Fingertip link for the three longer fingers of a desktop robot hand, which hook light blocks about 35 mm thick against the palm.

Put the datum on the middle joint, y toward the tip and x toward the back of the finger. The joint's brass bush has a 4.05 mm spigot. A strut that curls the link pushes at x 2.9, y -13.7, through a knurled brass bush with a spigot 3.02 mm over the knurl, 2.4 mm long, entering from the opposite side. The two bushes must stay fast in this piece.

Between the strut and the next link there are 3.65 mm, and both need at least 0.4 mm of air. The tip should reach 45 to 50 mm from the joint. Stalled on such a block, it presses with about 8 N, and the strut then pushes with up to 30 N. Pupils will touch it, so no sharp tip. 600 are needed yearly.

With 3.65 mm between its neighbours and 0.4 mm of air on each side, this link can be 2.85 mm thick at most. I take 2.5 mm acetal sheet, cut by laser, and make the two bush holes in one jig, since their distance sets how far the finger curls.

The tip is a 4.6 mm radius centred at x 5.7, y 43.5, which puts its end 48 mm from the joint and leaves nothing sharp. The front edge is hollow, so the blade reaches round a block and bears near its tip. The back is a shallow curve of 280 mm radius.

At the hollow the blade narrows to about 7 mm. There 8 N, 26 mm further out, gives 208 N mm / 20 mm³ = 10 MPa, so strength isn't the issue. The joint has a 7 mm radius round its 4 mm hole and the heel 4 mm round its 3 mm one, which leaves enough plastic to grip the bushes. Each hole has a small countersink where its bush enters.

The model, in build123d:

```python
"""Long blade."""

import math
from build123d import *

BLADE_T = 2.5
BORE_EDGE = 0.3
PIVOT_SEAT = 4
BUSH_D = 3
JOINT_R = 7
HEEL_L, HEEL_ANGLE, HEEL_R, TIP_R, BLADE_THROAT = 14, -78, 4, 4.6, (-10, 17.5, -13)
LONG_BLADE = (5.7, 43.5, 280, -60)
FLIP = Rot(180, 0, 0)


def polar(radius, degrees):
    return Vector(radius * math.cos(math.radians(degrees)), radius * math.sin(math.radians(degrees)))


def heading(v):
    return math.degrees(math.atan2(v.Y, v.X))


def crossing(a, from_a, b, from_b, side):
    """The point so far from a and from b, left (side 1) or right (-1) of the line from a to b."""
    span = (b - a).length
    return a + polar(from_a, heading(b - a) + side * math.degrees(math.acos((from_a**2 + span**2 - from_b**2) / (2 * from_a * span))))


def wrapped(bosses, bows):
    """A face whose edge runs anticlockwise round bosses (x, y, radius), from each to the next on an arc of its bow's radius; 0 is straight, negative hollow."""
    spans = []
    for (x, y, r), (u, v, s), bow in zip(bosses, bosses[1:] + bosses[:1], bows):
        a, b = Vector(x, y), Vector(u, v)
        if bow:
            centre = crossing(a, abs(bow - r), b, abs(bow - s), math.copysign(1, bow))
            out = [(p - centre) / (bow - t) for p, t in ((a, r), (b, s))]
        else:
            out = [polar(1, heading(b - a) - math.degrees(math.acos((r - s) / (b - a).length)))] * 2
        spans.append((a + out[0] * r, b + out[1] * s, [Vector(-n.Y, n.X) for n in out], bow))
    edges = []
    for (start, end, ways, bow), following in zip(spans, spans[1:] + spans[:1]):
        edges += [Edge.make_tangent_arc(start, ways[0], end) if bow else Edge.make_line(start, end), Edge.make_tangent_arc(end, ways[1], following[0])]
    return Face(Wire(edges))


HEEL = polar(HEEL_L, HEEL_ANGLE)


def blade(tip_x, tip_y, back, front):
    with BuildPart() as part:
        with BuildSketch():
            add(wrapped([(HEEL.X, HEEL.Y, HEEL_R), (tip_x, tip_y, TIP_R), BLADE_THROAT, (0, 0, JOINT_R)], [back, front, 0, 0]))
        extrude(amount=BLADE_T)
        with Locations((0, 0, BLADE_T)):
            CounterSinkHole(PIVOT_SEAT / 2, PIVOT_SEAT / 2 + BORE_EDGE, BLADE_T, 90)
        with Locations(Pos(HEEL) * FLIP):
            CounterSinkHole(BUSH_D / 2, BUSH_D / 2 + BORE_EDGE, BLADE_T, 90)
    return part.part


result = blade(*LONG_BLADE)
```
